A floor-cleaning robot stands on a flat steel chassis plate, 3.04 mm thick, which is weakened on each side by a wheel opening. This part stiffens the plate along that opening and ties two posts to it. Origin: robot centre, on the plate's top face; y forward, z up. The opening spans x 164 to 216 and y −156.5 to 16.5. The posts, 19.05 mm square, stand at y 26 and 100 with their outer faces at x 157.5, and have M5 threads at z 31. A plastic deck rests on the part at z 40, with 24 mm long feet at y −8 and −90 that bring 60 N. A round well, 25 mm across, stands at (172, −172). The rear castor's wheel meets the floor at y −204. Leaning on the robot's raised handle bends each side by 54 N m. Indoors, with some splashes; 4,000 a year, half of them for each side.

Between the posts' faces at x 157.5 and the wheel opening at 164 there is 6.5 mm, so the part has to be a thin plate on edge. I cut it from 3.04 mm S355, the chassis plate's own thickness, and weld it on. Bare S355 would rust in the splashes, so plate and beams are zinc-plated together after welding.

It is 40 mm high, so the deck's feet stand on its top edge. At a post's screw hole the section modulus is about 640 mm³, and 54 N m gives about 85 MPa, far under the steel's 355. The last 50 mm slope down to 12 mm at the rear, and there the stress is highest. The moment falls about evenly from the post at y 26 to nothing over the castor's wheel at y −204, so at the opening's rear end 54 × 47.5 / 230, about 11 N m, is left. The beam is 12.6 mm high there, with a section modulus of about 81 mm³, which gives about 138 MPa, still well under 355. It runs from y −158 to 112, past both ends of the opening and both posts, and stops short of the well.

Two tabs, 20 mm long, drop into slots of the chassis plate and locate it for welding. They are 2.74 mm deep, so they stay 0.3 mm above the underside. Two 5.5 mm holes take the posts' screws. The blank is flat and symmetrical through its thickness, so one part serves both sides.

The part in FreeCAD (millimetres):

```python
"""Side beam. Drawn flat in (y, z), with z measured from the floor: the plate's top face, the brief's z = 0, lies at 108.04. It stands in slots of the base plate, and ties the feet of two posts to it."""

import FreeCAD as App
import Part
from FreeCAD import Vector

SIDES = (1, -1)
PLATE = 3.04
BASE_Z = 105
BASE_TOP = BASE_Z + PLATE
POST_X = 148
POSTS = [(s * POST_X, y) for y in (26, 100) for s in SIDES]
BEAM_Y = (-158, 112)
BEAM_TOP = BASE_TOP + 40
BEAM_SCREW_Z = 139
BEAM_TABS = (-110, 62)
BEAM_TAB = 20

rear, front = BEAM_Y
tab_bottom = BASE_TOP - (PLATE - 0.3)

outline = [(rear, BASE_TOP)]
for y in BEAM_TABS:
    outline += [
        (y - BEAM_TAB / 2, BASE_TOP),
        (y - BEAM_TAB / 2, tab_bottom),
        (y + BEAM_TAB / 2, tab_bottom),
        (y + BEAM_TAB / 2, BASE_TOP),
    ]
outline += [(front, BASE_TOP), (front, BEAM_TOP), (rear + 50, BEAM_TOP), (rear, BASE_TOP + 12)]
points = [Vector(y, z, 0) for y, z in outline]
beam = Part.Face(Part.makePolygon(points + points[:1])).extrude(Vector(0, 0, PLATE))

corners = [e for e in beam.Edges if e.BoundBox.ZLength > PLATE / 2 and e.CenterOfMass.y > BASE_TOP + 1]
beam = beam.makeFillet(5, corners)

screws = [Part.makeCylinder(2.75, PLATE + 2, Vector(y, BEAM_SCREW_Z, -1)) for _, y in POSTS[::2]]
beam = beam.cut(screws)

result = beam
Part.show(result)
```
